The base is the 639 mm long bed of a ball screw linear module, 1,000 a year, bolted to a machine frame by five pairs of M6 screws, 50 mm across, at 70 to 470 mm from its front end, with 6 mm pins on the centre line at 70 and 470. Heights being from the underside, it carries two 15 mm wide rails at ±40 mm, feet 11 mm up, each on M3 screws at 40 mm pitch, one located sideways; a nut flange reaches down to 11 mm, and the carriage's wings pass at 50 mm, out to ±67.5. End blocks take hits of up to 3.5 kN, 38 mm up, on four M4 screws each, in front at ±60.5/23 and ±35/7 (across/height), behind at ±62.5/40 and ±57/8, where a cap's M3 screws also sit in front; two 4 mm dowels at ±45/6 also pin the rear block, in holes reamed into the base through that block once the ball nut has centred it; M8 sensors 40 mm up look through one side and need 60 mm of adjustment.

One constant section suits an extrusion, so the base is a 6063-T6 channel with a 10 mm floor and 8.5 mm walls. The walls stop at 48.5 mm, 1.5 mm under the wings.

Along its length, only the underside and the raised rail seats with their shoulders are milled. One seat ends in a shoulder 2.5 mm high that locates its rail; the other shoulder is cut back 0.5 mm so that the second rail can be set parallel.

The walls thicken by 2 mm at the foot. Without that, the front M4 threads at 60.5 mm would break through the inner face at 59 mm.

The mounting holes are counterbored 13 x 4 mm for washers. A slot along each side has a 3.5 mm mouth and takes M3 nuts, so sensor brackets can slide. Two 9 mm wide windows in one wall, one towards each end, give 60 mm of adjustment each.

The model, in build123d:

```python
"""Base."""

import math
from collections import namedtuple
from build123d import *

Holes = namedtuple("Holes", "at way d depth tapped sink run_out", defaults=[False, None, 3])  # run_out: pitches of core hole under a thread
DOWN = (0, 0, -1)
BACK = (1, 0, 0)
FORTH = (-1, 0, 0)
NEAR = (0, -1, 0)
PITCH = {3: 0.5, 4: 0.7, 5: 0.8, 6: 1, 8: 1}
WASHER_SINK = (13, 4)


def pair(x, y, z):
    return [(x, -y, z), (x, y, z)]


def mirrored(half):
    return half + [(-y, *rest) for y, *rest in reversed(half)]


BASE_L, WIDTH, BASE_H, FLOOR, WALL = 639, 135, 48.5, 10, 8.5
HALF, BEVEL_Z = WIDTH / 2, 44.5
BAND, RELIEF = (12.5, 23), 0.5  # the sunk band along each side
SLOT_Z, SLOT_MOUTH, SLOT_LIP = 29.5, 3.5, 1.5
SLOT_W, SLOT_DEEP = 5.8, 4.6  # room for ISO 4032 M3 nuts
SEAT_Y, SEAT_Z, SHOULDER_Z, RAIL_PLAY = 32, 11, 13.5, 0.5  # raised rail seats
RIB_Y, RIB_Z = 57, 26.5  # the walls' thicker foot takes the front block's screws
RAIL_W = 15
RAIL_PITCH = 40
RAIL_COUNT = 16
RAIL_X, RAIL_Y = BASE_L / 2, 40
SHOULDER_Y = RAIL_Y + RAIL_W / 2
SLIDER_L = 90
SLIDER_X = 575
LEG_BACK = 8
FRONT_SCREWS = [(60.5, 23), (35, 7)]
CORNERS = [(62.5, 40), (57, 8)]
DOWEL = (45, 6)
DOWEL_D = 4
DOWEL_GRIP = 0.02
BRAKING = 10
BUMPER_L = 18
GIVE = BUMPER_L - LEG_BACK
TRAVEL = (GIVE + SLIDER_L / 2 - SLIDER_X, BASE_L - GIVE - SLIDER_L / 2 - SLIDER_X)
FRONT_LIMIT = 65
SENSOR_Z = 40
SENSOR_D = 8
FLAG_L = 34
FLAG_X = FRONT_LIMIT - (SLIDER_X + TRAVEL[0] + BRAKING) + FLAG_L / 2
REAR_LIMIT = SLIDER_X + TRAVEL[1] - BRAKING + FLAG_X + FLAG_L / 2
SENSOR_SHIFT = 60
RAIL_ROW = [(k - (RAIL_COUNT - 1) / 2) * RAIL_PITCH for k in range(RAIL_COUNT)]
RAIL_TAPS = Holes([p for x in RAIL_ROW for p in pair(RAIL_X + x, RAIL_Y, SEAT_Z)], DOWN, 3, SEAT_Z, True)
MOUNT_HOLES = Holes([p for x in range(70, 500, 100) for p in pair(x, 25, FLOOR)], DOWN, 6.6, FLOOR, sink=WASHER_SINK)  # for M6 on ISO 7089 washers
MOUNT_DOWELS = Holes([(x, 0, FLOOR) for x in (70, 470)], DOWN, 6, FLOOR)  # H7, on the centre line
CAP_TAPS = Holes([p for c in CORNERS for p in pair(0, *c)], BACK, 3, 8, True)
END_TAPS = Holes([p for c in CORNERS for p in pair(BASE_L, *c)], FORTH, 4, 10, True)
END_DOWELS = Holes(pair(BASE_L, *DOWEL), FORTH, DOWEL_D - DOWEL_GRIP, 10)
SENSOR_SLOTS = Holes([(x, HALF, SENSOR_Z) for x in (FRONT_LIMIT + SENSOR_SHIFT / 2, REAR_LIMIT - SENSOR_SHIFT / 2)], NEAR, SENSOR_D + 1, WALL)
FRONT_TAPS = Holes([p for c in FRONT_SCREWS for p in pair(0, *c)], BACK, 4, 14.5, True)


def base_section(stock=0):
    slot = [(HALF, SLOT_MOUTH / 2 + 0.7), (HALF - 0.7, SLOT_MOUTH / 2), (HALF - SLOT_LIP, SLOT_MOUTH / 2), (HALF - SLOT_LIP, SLOT_W / 2), (HALF - SLOT_DEEP, SLOT_W / 2)]
    return mirrored([(HALF - 3.5 * (1 + stock / 6), -stock, stock), (HALF, 6), (HALF, BAND[0]), (HALF - RELIEF, BAND[0] + RELIEF), (HALF - RELIEF, BAND[1] - RELIEF), (HALF, BAND[1]),
                     *[(y, SLOT_Z - h) for y, h in slot], *[(y, SLOT_Z + h) for y, h in reversed(slot)],
                     (HALF, BEVEL_Z), (HALF - 2.8, BASE_H), (HALF - WALL, BASE_H, 0.5), (HALF - WALL, RIB_Z + 2, 1), (RIB_Y, RIB_Z, 1), (RIB_Y, SHOULDER_Z, 1),
                     (SHOULDER_Y - stock, SHOULDER_Z), (SHOULDER_Y - stock, SEAT_Z + stock), (SEAT_Y, SEAT_Z + stock), (SEAT_Y, FLOOR)])


ABOVE, BELOW = (Align.CENTER, Align.CENTER, Align.MIN), (Align.CENTER, Align.CENTER, Align.MAX)


def outline(corners):
    with BuildSketch() as sketch:
        with BuildLine():
            Polyline([c[:2] for c in corners], close=True)
        make_face()
        for y, z, *radius in corners:
            if any(radius):
                fillet(sketch.vertices().sort_by_distance((y, z, 0))[0], radius[0])
    return sketch.sketch


def prism(corners, start, end, mode=Mode.ADD, taper=0):
    """An outline extruded along x, into the part that is being built."""
    extrude(Plane.YZ.offset(start) * outline(corners), abs(end - start), dir=(math.copysign(1, end - start), 0, 0), taper=taper, mode=mode)


def seats(holes, out=0):
    """The mouths of the holes, z pointing out of the metal."""
    return [Plane(p, z_dir=-Vector(holes.way)).offset(out).location for p in holes.at]


def drill(*patterns, lead_in=0):
    for holes in patterns:
        with Locations(*seats(holes)):
            Cylinder(holes.d / 2, holes.depth, align=BELOW, mode=Mode.SUBTRACT)
            if holes.tapped:
                Cylinder((holes.d - PITCH[holes.d]) / 2, holes.depth + holes.run_out * PITCH[holes.d], align=BELOW, mode=Mode.SUBTRACT)
            if holes.sink:
                Cylinder(holes.sink[0] / 2, holes.sink[1], align=BELOW, mode=Mode.SUBTRACT)
            if lead_in:
                Cone(holes.d / 2 - lead_in, holes.d / 2 + lead_in, 2 * lead_in, align=BELOW, mode=Mode.SUBTRACT)


def mill_slots(holes, length, along):
    with BuildSketch(*[Plane(p, along, holes.way) for p in holes.at]) as slots:
        SlotCenterToCenter(length, holes.d)
    extrude(slots.sketch, holes.depth, dir=holes.way, mode=Mode.SUBTRACT)


with BuildPart() as base:
    prism(base_section(), 0, BASE_L)
    with Locations((BASE_L / 2, SHOULDER_Y, SEAT_Z)):  # the far rail is set to the near one, clear of its shoulder
        Box(BASE_L, 2 * RAIL_PLAY, SHOULDER_Z - SEAT_Z, align=ABOVE, mode=Mode.SUBTRACT)
    mill_slots(SENSOR_SLOTS, SENSOR_SHIFT, BACK)
    drill(RAIL_TAPS, MOUNT_HOLES, MOUNT_DOWELS, FRONT_TAPS, CAP_TAPS, END_TAPS, END_DOWELS)

result = base.part
```
